- Outer tube of a dummy hydraulic cylinder on a toy excavator's arm; it swings and slides but drives nothing. Two in each toy, 120,000 a year.
- Datum: the rear pivot, x along the cylinder.
- Pivot: two 3 mm stubs that almost meet in the middle, between fork cheeks 9.6 mm apart.
- Piston rod: 5 mm steel tube. Its inner end moves between x = 10.7 and 50.5 mm.
- The eye on the rod's outer end comes as near as x = 69.2 mm.
- Rear cap: 9 mm disc with a 6.45 mm spigot, 2.4 mm long, its disc seated at x = -7.
- Hose block: 3 mm thick with a 2.7 mm hole, centred over the pivot, from 12.5 to 15.5 mm off the axis.
- Should look like a real cylinder with its oil pipe.

The eye sets the length: I end the tube at 68.5 mm, 0.7 mm short of it. With the rod fully out, 18 mm of it are still inside, so it can't fall out or droop much.

The tube is 9 mm thick, which leaves 0.3 mm to each fork cheek. Only the last 8 mm guide the rod, with a 5.25 mm bore. Behind that the bore widens to 6.6 mm at the rear, because the long core has to draw out that way; the cap then closes the hole. The plain wall runs from 1.2 mm at the rear to about 1.8 mm where the gland begins; the gland's thickest ring brings it to 2.9 mm.

It is moulded in ABS, with the rings of the gland and a 2 mm oil pipe on five small brackets in the same shot. A 2.6 mm peg over the pivot takes the hose block. There the hoses move least as the cylinder swings. The cross hole of 3.2 mm turns freely on the stubs.

The model, in FreeCAD:

```python
"""Barrel."""

import math
import FreeCAD as App
import Part
from FreeCAD import Vector

PLAY = 0.2
PIN = 3
PEG = 2.6
BARREL_D, BARREL_L, BARREL_TAIL, PIPE_AT, PIPE_PEG = 9, 68.5, 7, 9.5, 15.5
ROD_D = 5

X, Y, Z = Vector(1, 0, 0), Vector(0, 1, 0), Vector(0, 0, 1)


def rect(xs, ys, z0, z1, r):
    """An upright block with its four upright edges rounded."""
    box = Part.makeBox(xs[1] - xs[0], ys[1] - ys[0], z1 - z0, Vector(xs[0], ys[0], z0))
    return box.makeFillet(r, [e for e in box.Edges if e.BoundBox.ZLength > (z1 - z0) / 2])


def peg(d, y0, y1):
    """Straight peg along Y with a lead-in at the free end y1."""
    lead = 0.3
    profile = Part.makePolygon([
        Vector(0, y0, 0),
        Vector(0, y0, d / 2),
        Vector(0, y1 - lead, d / 2),
        Vector(0, y1, d / 2 - lead),
        Vector(0, y1, 0),
        Vector(0, y0, 0),
    ])
    return Part.Face(profile).revolve(Vector(0, 0, 0), Y, 360)


r, end = BARREL_D / 2, BARREL_L

# barrel profile (x, radius), with a rounded rim at the front
rim = 0.6
rim_r = r + 0.4
points = [
    (end, rim_r - rim), (end, 0), (-BARREL_TAIL, 0), (-BARREL_TAIL, r),
    (end - 15, r), (end - 14.5, r + 0.6), (end - 12.5, r + 0.6),
    (end - 12.3, r + 0.2), (end - 11.3, r + 0.2), (end - 11, r + 1),
    (end - 5.5, r + 1), (end - 5, rim_r), (end - rim, rim_r),
]
points = [Vector(x, y, 0) for x, y in points]
rim_mid = Vector(end - rim + rim * math.sqrt(0.5), rim_r - rim + rim * math.sqrt(0.5), 0)
rim_arc = Part.Arc(points[-1], rim_mid, points[0]).toShape()
profile = Part.Wire(Part.makePolygon(points).Edges + [rim_arc])
barrel = Part.Face(profile).revolve(Vector(0, 0, 0), X, 360)

# pipe along the barrel, with two bends of radius 2
bend = 2
turn = math.atan2(2.5, 5)
run = bend * math.tan(turn / 2)
along = Vector(math.cos(turn), math.sin(turn), 0) * run
to_mid = Vector(math.sin(turn / 2), -math.cos(turn / 2), 0) * bend
low, high = Vector(38, PIPE_AT, 0), Vector(43, PIPE_AT + 2.5, 0)
start, stop = Vector(0, PIPE_AT, 0), Vector(end - 12, PIPE_AT + 2.5, 0)
a, b = low - X * run, low + along
c, d = high - along, high + X * run
path = Part.Wire([
    Part.LineSegment(start, a).toShape(),
    Part.Arc(a, a + Y * bend + to_mid, b).toShape(),
    Part.LineSegment(b, c).toShape(),
    Part.Arc(c, d - Y * bend - to_mid, d).toShape(),
    Part.LineSegment(d, stop).toShape(),
])
pipe = path.makePipeShell([Part.Wire(Part.makeCircle(1, start, X))], True, False)

pads = [
    rect((x - 1.1, x + 1.1), (r - 1, top + 1.4), -1.3, 1.3, 0.4)
    for x, top in ((0, PIPE_AT), (11, PIPE_AT), (22, PIPE_AT), (33.5, PIPE_AT), (end - 12, PIPE_AT + 2.5))
]

part = barrel.fuse([pipe] + pads).removeSplitter()
part = part.fuse(peg(PEG, PIPE_AT, PIPE_PEG)).removeSplitter()

# tapered bore, rod guide and pin hole
bore_r = (ROD_D + 1.6) / 2
bore_l = end - 8 + BARREL_TAIL
bore = Part.makeCone(bore_r, bore_r - bore_l * math.tan(math.radians(0.55)), bore_l, Vector(-BARREL_TAIL, 0, 0), X)
guide = Part.makeCylinder((ROD_D + 0.25) / 2, 8, Vector(end - 8, 0, 0), X)
pin = Part.makeCylinder((PIN + PLAY) / 2, 2 * r + 2, Vector(0, 0, -r - 1), Z)
part = part.cut(bore).cut(guide).cut(pin)

result = part.removeSplitter()
Part.show(result)
```
